Four screws in the underside of a pool cleaner sit in recesses that would fill with sand. Close each recess so that an owner can open it again with a screwdriver and reuse the closure.

Measure from the recess's mouth, upward. The bore is 7.3 mm at the mouth, with a small chamfer, and narrows to 7.2 mm. The screw's head begins 2.2 mm up. Around the mouth there is a free pocket 11.8 mm across. Leaves and pebbles slide past 1.2 mm below the mouth, and nothing should hang lower than that.

There is no load but the rub of debris. The part lives in chlorinated water and must not scratch a liner if it is lost. We need 200,000 a year.

A press fit needs no thread and no second part, so this is a small stopper in soft TPU, 80 Shore A, moulded with its parting line round the head.

The shank is 7.7 mm in a 7.3 mm bore. That 0.4 mm of squeeze holds it, and the soft grade lets a thumb push it in past a 0.5 mm chamfer. At 2 mm long it stops 0.2 mm short of the screw's head, so the plug seats on its own head and not on steel.

The head is 10 mm across and 1.2 thick. It fills the depth to the passing debris exactly and hangs no lower. In the 11.8 mm pocket there is 0.9 mm all round.

For removal, a 3 mm notch in the rim lets a screwdriver's blade in, and the bevelled upper edge of the head lets it get underneath.

CAD program (build123d, mm):

```python
"""Screw plug. Keeps sand out of a screw's recess, in the roof of a channel; a blade goes into the notch in its rim and under its head.
Z runs upward from the head's lower face, which lies 1.2 mm below the recess's mouth."""

from build123d import *

LEAD_IN = 0.5
PLUG_D = 7.7
PLUG_L = 2
PLUG_HEAD_D = 10
PLUG_HEAD_T = 1.2
PLUG_NOTCH = 3


def outline(plane, *points):
    """A closed sketch through points; a third number rounds that corner."""
    with BuildSketch(plane) as sketch:
        with BuildLine():
            Polyline(*[p[:2] for p in points], close=True)
        make_face()
        for x, y, radius in (p for p in points if len(p) == 3):
            fillet(sketch.vertices().sort_by_distance((x, y, 0))[0], radius)
    return sketch.sketch


with BuildPart() as plug:
    revolve(outline(Plane.XZ, (0, 0), (PLUG_HEAD_D / 2, 0, 0.3), (PLUG_HEAD_D / 2, PLUG_HEAD_T / 2), (PLUG_D / 2 + 0.4, PLUG_HEAD_T), (PLUG_D / 2, PLUG_HEAD_T), (PLUG_D / 2, PLUG_HEAD_T + PLUG_L - LEAD_IN),
                    (PLUG_D / 2 - LEAD_IN, PLUG_HEAD_T + PLUG_L), (0, PLUG_HEAD_T + PLUG_L)), Axis.Z)
    with Locations((-PLUG_D / 2 - 0.1, 0)):
        Box(PLUG_NOTCH, PLUG_NOTCH, 3 * PLUG_HEAD_T, align=(Align.MAX, Align.CENTER, Align.CENTER), mode=Mode.SUBTRACT)

result = plug.part
```
